One part must join a vane shaft to the gripper body above it and also end the swing. Take depths from the body's lower face. The shaft comes up to 0.5 below that face; it is 5 mm across with a flat 2 from the axis, 5 long, facing front. The body ends in a 15 mm spigot; its bearing's inner ring, 17.9 across, begins 1 mm above the face. It has M2.5 threads 5.1 either side of the axis and a 3 mm dowel, 4.8 behind it, standing out 3. Two stop bolts point backward, 12 either side of the axis and 2.5 deep, and end the swing 90 degrees each way from the middle. Torque reaches 0.84 N m. Everything turns in a 27 mm bore. Shaft and body each have two bearings of their own, and no play is allowed. A key can enter from the front, 2.5 deep. Quantity: 1,000 a year.

Four bearings on one rigid line forgive little, so the recess for the 15 mm spigot must run true to the shaft's socket within 0.01 mm. The socket is broached first and the recess is bored from it.

The shaft's D-shaped socket takes the torque, and an M3 set screw from the front presses on the flat to remove all play. On a flat 3 mm wide, 0.84 N m means about 840 / 1.5 = 560 N at its edge. That, and the blows of the stops, call for steel: 42CrMo4, quenched and tempered, milled and blackened.

The arm points backward at mid-swing, 4 mm wide and 5 mm thick. At 90 degrees each bolt meets it squarely with 840 / 12 = 70 N, which bends its root to only 70 × 3.2 / 13.3 = 17 MPa. It ends at radius 13.2, which leaves 0.3 mm to the bore.

A rim 1 mm high round the recess meets the bearing's inner ring. Two screws clamp the lever to the body. The dowel has a hole of 3.05 mm, so it only carries load if they slip.

The model, in build123d:

```python
"""Stop lever."""

import math
from collections import namedtuple
from build123d import *

Tapped = namedtuple("Tapped", "d depth mouth")
Reamed = namedtuple("Reamed", "d depth")
PITCH = {1.6: 0.35, 2: 0.4, 2.5: 0.45, 3: 0.5, 4: 0.7, 5: 0.8}  # ISO 261 coarse
POINT = 140  # carbide drills
TAP_RUNOUT = 1.7  # pitches of drilled hole under a thread
REAM_STOCK, REAM_RUNOUT = 0.15, 0.6
EDGE, LEAD = 0.3, 0.5  # broken edge, lead-in
SEAL_RAMP = 30
Bearing = namedtuple("Bearing", "bore d w ring ball")
LOW_BEARING = Bearing(15, 24, 5, 17.9, 2.4)  # 6802
VANE_BEARING = Bearing(5, 11, 5, 6.9, 1.6)  # 685 ZZ
HUB_D = 9
FLAT_Y = 2  # from the axis to the shaft's flat, which lets the lever go on one way only
CAVITY_D = 27
LEVER_HUB_D, LEVER_T, LEVER_RIM, STOP_ARM_W, STOP_ARM_R, STOP_ARM_ROOT = 17.6, 5, 1, 4, 13.2, 1.6
LEVER_SCREW_X = 5.1
LEVER_SCREW_HOLE = 2.9
DRIVE_PIN_Y = 4.8
DRIVE_SOCKET = Reamed(3.05, 3.2)
CLAMP_TAP = Tapped(3, 7.8, 3.6)
CLAMP_Z = -LEVER_T / 2


def tap_drill(hole):
    return round(hole.d - PITCH[hole.d], 2)


def tap_drill_depth(hole):
    return hole.depth + TAP_RUNOUT * PITCH[hole.d]


def point_length(d):
    return d / 2 / math.tan(math.radians(POINT / 2))


def ramp(rise, angle=SEAL_RAMP):
    """Length of a cone that rises so far on the radius."""
    return rise / math.tan(math.radians(angle))


def front(y):
    """A face that looks toward -y; places on it are (x, z)."""
    return Plane((0, y, 0), x_dir=(1, 0, 0), z_dir=(0, -1, 0))


def underside(z):
    """A face that looks down; places on it are (-x, y)."""
    return Plane((0, 0, z), x_dir=(-1, 0, 0), z_dir=(0, 0, -1))


def turned(*steps):
    """Half section of a round shape, from (diameter, z) along its outline."""
    with BuildSketch(Plane.XZ) as half:
        ends = [(0, z) for d, z in (steps[-1], steps[0]) if d]
        with BuildLine():
            Polyline(*[(d / 2, z) for d, z in steps], *ends, close=True)
        make_face()
    return half.sketch


def recess(d, mouth, floor, lead=EDGE, angle=45):
    """Half section of a flat-bottomed bore with its lead-in."""
    return turned((d + 2 * lead, mouth), (d, mouth + math.copysign(ramp(lead, angle), floor - mouth)), (d, floor))


def tapped(hole):
    core, deep = tap_drill(hole), tap_drill_depth(hole)
    return turned((hole.mouth, 0), (hole.d, (hole.d - hole.mouth) / 2), (hole.d, -hole.depth), (core, -hole.depth), (core, -deep), (0, -deep - point_length(core)))


def reamed(hole):
    core, deep = hole.d - REAM_STOCK, hole.depth + REAM_RUNOUT
    return turned((hole.d + 2 * EDGE, 0), (hole.d, -EDGE), (hole.d, -hole.depth), (core, -hole.depth), (core, -deep), (0, -deep - point_length(core)))


def holes(section, face, places):
    """Sinks a hole of that half section into the part in hand, at each place on the face."""
    tool = Solid.revolve(section.face(), 360, Axis.Z)
    with Locations(*[face.location * Location(place) for place in places]):
        add(tool, mode=Mode.SUBTRACT)


def shaft_socket(z):
    """The D-shaped hole for an end of the vane shaft."""
    with BuildSketch(Plane.XY.offset(z)) as socket:
        Circle(VANE_BEARING.bore / 2)
        with Locations((0, -FLAT_Y)):
            Rectangle(HUB_D, HUB_D, align=(Align.CENTER, Align.MAX), mode=Mode.SUBTRACT)
    return socket.sketch


def stop_lever_outline():
    with BuildSketch() as outline:
        Circle(LEVER_HUB_D / 2)
        Rectangle(STOP_ARM_W, CAVITY_D, align=(Align.CENTER, Align.MIN))
        Circle(STOP_ARM_R, mode=Mode.INTERSECT)
        fillet([v for v in outline.vertices() if 1 < v.Y < LEVER_HUB_D / 2], STOP_ARM_ROOT)
    return outline.sketch


with BuildPart() as lever:
    extrude(stop_lever_outline(), -LEVER_T)
    revolve(turned((LEVER_HUB_D, 0), (LEVER_HUB_D, LEVER_RIM)), Axis.Z)
    revolve(recess(LOW_BEARING.bore, LEVER_RIM, 0), Axis.Z, mode=Mode.SUBTRACT)
    extrude(shaft_socket(0), -LEVER_T, mode=Mode.SUBTRACT)
    mouth = VANE_BEARING.bore + 2 * LEAD
    holes(turned((mouth, 0), (0, -mouth / 2)), underside(-LEVER_T), [(0, 0)])
    holes(tapped(CLAMP_TAP), front(-LEVER_HUB_D / 2), [(0, CLAMP_Z)])
    with Locations((-LEVER_SCREW_X, 0), (LEVER_SCREW_X, 0)):
        Hole(LEVER_SCREW_HOLE / 2)
    holes(reamed(DRIVE_SOCKET), Plane.XY, [(0, DRIVE_PIN_Y)])

result = lever.part
```
